- Carries the communication board of a battery pack and closes its opening in the rear panel. Board and plate pull out rearward together.
- Datum: the opening's centre on the panel's outer face; x across, y outward, z up.
- Panel: opening 84 x 36, M3 threads at x = ±48, z 0.
- Board: 78 x 80 x 1.6, lying flat, with its underside at z -11.3 and its rear edge at y -0.5. Four M3 fixings at x = ±34, y -7.5 and -60.
- Two RJ45 jacks on the board, 16.2 wide and 13.5 high, at x = ±11. Their mouths lie at y 1.2. Leads are plugged and pulled by hand.
- Live bus bars stand in the same compartment; a 12 mm finger must not get in.
- 2,000 a year, with no money for a die. Our tumbler takes parts up to 300 mm.

Pulling the card out in one piece calls for a face and a shelf that stay together, so both come from one sheet with a single bend. Galvanised steel of 1.2 mm is laser-cut, bent and tumbled; at this number a die would not pay.

The shelf is 82 mm wide and passes the 84 mm opening with 1 mm a side. It lies 0.7 mm above the opening's lower edge. The face is 106 mm wide and rises to z 20, so it overlaps the panel at both sides and the top, and carries the two screw holes outside the opening. At the bottom, slits of 0.7 mm below the shelf and 1 mm beside it stay open, which no finger enters.

The jacks' windows are 16.8 x 14.1 mm, 0.3 mm larger than the jacks all round. The jacks end flush with the outer face, so a lead's plug goes fully home. Four 4.2 mm holes in the shelf take pressed-in standoffs, which hold the board 4.8 mm above the shelf and so keep its solder joints off the steel.

The model, in build123d:

```python
"""Card plate. Face plate and shelf of the communication card."""

from build123d import *

RIGHT = (1, 0, 0)
REAR = (0, 1, 0)
SIDES = (1, -1)
SHEET = 1.2
BEND = 2 * SHEET  # outside radius
BOARD_T = 1.6
CARD_PLATE = (106, 40)
CARD_SCREWS = 96
CARD_SIZE, CARD_GAP, CARD_SHELF_Z, CARD_STANDOFF = (78, 80), 0.5, -17.3, 6
CARD_HOLES = [(x, y) for x in (-34, 34) for y in (-19.5, 33)]
JACK_XS = (-11, 11)
JACK_SIZE = (16.2, 15.8, 13.5)
M3_CLEAR = 3.4
STANDOFF_D = 4.2


def spot(x, y, z, out, along=None):
    """A place whose z axis points out of a face, toward the head of a fastener."""
    return Plane((x, y, z), along or (REAR if out[0] else RIGHT), out).location


def lifted(spots, height):
    return [p * Pos(0, 0, height) for p in spots]


def middle(pair):
    return (pair[0] + pair[1]) / 2


def span(pair):
    return pair[1] - pair[0]


def about(centre, size):
    return (centre - size / 2, centre + size / 2)


CARD_PLATE_HOLES = [spot(s * CARD_SCREWS / 2, SHEET, 0, REAR) for s in SIDES]
CARD_BOARD = Pos(0, -CARD_GAP - CARD_SIZE[1] / 2, CARD_SHELF_Z + CARD_STANDOFF)
CARD_STANDOFFS = [CARD_BOARD * Pos(x, y, -CARD_STANDOFF) for x, y in CARD_HOLES]
JACKS = [Pos(x, SHEET, CARD_SHELF_Z + CARD_STANDOFF + BOARD_T) for x in JACK_XS]


def rounds(spots, d, z0, z1, end_d=None, mode=Mode.ADD):
    """A cylinder at each spot from z0 up to z1 on its axis, or a cone from d to end_d."""
    with Locations(*lifted(spots, (z0 + z1) / 2)):
        if end_d is None:
            Cylinder(d / 2, z1 - z0, mode=mode)
        else:
            Cone(d / 2, end_d / 2, z1 - z0, mode=mode)


def bores(spots, d, z0, z1, end_d=None):
    rounds(spots, d, z0, z1, end_d, Mode.SUBTRACT)


def facing_front(y):
    """A sketch plane in x and z."""
    return Plane.XZ.offset(-y)


def fold(plane, path, t, length, *radii):
    """Bent sheet: path is one face of its section, and the metal lies to the left of it. radii: inside each bend, if not t."""
    near = [Vector(p) for p in path]
    lefts = [(b - a).normalized().rotate(Axis.Z, 90) for a, b in zip(near, near[1:])]
    far = [p + (a + b) * t / (1 + a.dot(b)) for p, a, b in zip(near, lefts[:1] + lefts, lefts + lefts[-1:])]
    with BuildSketch(plane) as section:
        Polygon(*near, *far[::-1], align=None)
        for corners, a, b, inner in zip(zip(near[1:], far[1:]), lefts, lefts[1:], radii or [t] * len(path)):
            for corner, r in zip(corners, (inner + t, inner) if a.cross(b).Z > 0 else (inner, inner + t)):
                fillet(section.vertices().sort_by_distance(corner)[0], r)
    extrude(section.sketch, length, dir=plane.z_dir)


def panes(plane, boxes, radius=0):
    """Rectangles, each given by its two ranges."""
    with BuildSketch(plane) as sketch:
        for us, vs in boxes:
            with Locations((middle(us), middle(vs))):
                if radius:
                    RectangleRounded(abs(span(us)), abs(span(vs)), radius)
                else:
                    Rectangle(abs(span(us)), abs(span(vs)))
    return sketch.sketch


with BuildPart() as plate:
    top = CARD_PLATE[1] / 2
    extrude(panes(facing_front(SHEET), [(about(0, CARD_PLATE[0]), (CARD_SHELF_Z + BEND, top))], 2), SHEET)
    fold(Plane.YZ.offset(-CARD_SIZE[0] / 2 - 2), [(-CARD_GAP - CARD_SIZE[1], CARD_SHELF_Z), (SHEET, CARD_SHELF_Z), (SHEET, top)], SHEET, CARD_SIZE[0] + 4)
    mouths = [(about(p.position.X, JACK_SIZE[0] + 0.6), about(p.position.Z + JACK_SIZE[2] / 2, JACK_SIZE[2] + 0.6)) for p in JACKS]
    extrude(panes(facing_front(SHEET), mouths), SHEET, mode=Mode.SUBTRACT)
    bores(CARD_PLATE_HOLES, M3_CLEAR, -SHEET, 0)
    bores(CARD_STANDOFFS, STANDOFF_D, 0, SHEET)

result = plate.part
```
